If an exoskeleton's hip runs past full extension, its ball nut must meet a soft stop. A urethane ring, 13 × 24 × 5 mm, does the cushioning; your part holds it at the right height. We need 120 a year.

All heights are down from the motor base's flat underside, which has a 22 mm bore. The 12 mm screw turns through the middle. For the first 10 mm the part sits in a 27 mm hole in the frame; below that there is more room. At full extension the nut's top face is 26.3 mm down, and one degree of hip movement is 0.46 mm of nut travel. Contact should begin between 1 and 2 degrees later. The drive can push with 3.25 kN. The place is dry and closed.

The length starts from the stack: 26.3 less 5 for the ring and about 0.6 for the gap gives 20.7 mm. The nut would then touch a little over one degree past full extension.

That holds only at the exact sizes. Contact between 1 and 2 degrees means a gap of 0.46 to 0.92 mm, so 0.14 mm too much height already brings it too early, and a powder-printed length can be 0.3 mm out before ring and glue add their share. So the collar is printed 0.5 mm longer, at 21.2 mm; its lower end is then faced until collar and ring, laid together, measure 25.5 mm. With about 0.1 mm for the two glue lines, the gap is 0.7 mm, or 1.5 degrees. The model below has the printed length.

A plain collar does the job. It is 26.4 mm outside, for 0.3 mm all round in the frame's hole, and 13.5 mm inside, 0.75 mm off the turning screw.

The highest pressure is at the top, where only the ring between the base's 22 mm bore and the collar's outside bears: 3,250 / 167 = 19 MPa. PA12 carries that in compression, so metal isn't needed. Powder printing makes the collar alongside other nylon parts. It is bonded to the base, and the urethane ring to its lower end.

The part in FreeCAD (millimetres):

```python
"""Hip stop."""

import math
import FreeCAD as App
import Part
from FreeCAD import Vector

HIP_LEAN = 12
HIP_RANGE = (-20, 135)
SCREW_Y = 56
SCREW_D = 12
HIP_TOP = 158
HIP_CRANK = 38
HIP_CRANK_AT = 0
HIP_LINK = 85
STOP_RING = (13, 24, 5)
STOP_GAP = 0.6
STOCK = 0.5  # printed longer by this; the lower end is faced until collar and ring together measure 25.5
NUT_L = 24
NUT_WAY = 27
CARRIAGE_H = 12


def polar(r, angle):
    return r * math.cos(math.radians(angle)), r * math.sin(math.radians(angle))


def nut_height(crank, length):
    """Of the carriage, for the crank pin's place and the links' length."""
    return crank[1] + math.sqrt(length**2 - (SCREW_Y - crank[0]) ** 2)


def stop_length(top, crank, length):
    return round(top - nut_height(crank, length) - CARRIAGE_H / 2 - NUT_L - STOP_GAP - STOP_RING[2], 1)


length = stop_length(HIP_TOP, polar(HIP_CRANK, HIP_CRANK_AT + HIP_LEAN - HIP_RANGE[0]), HIP_LINK) + STOCK

base = Vector(0, 0, -length)
part = Part.makeCylinder((NUT_WAY - 0.6) / 2, length, base)
part = part.cut(Part.makeCylinder((SCREW_D + 1.5) / 2, length, base))

result = part
Part.show(result)
```
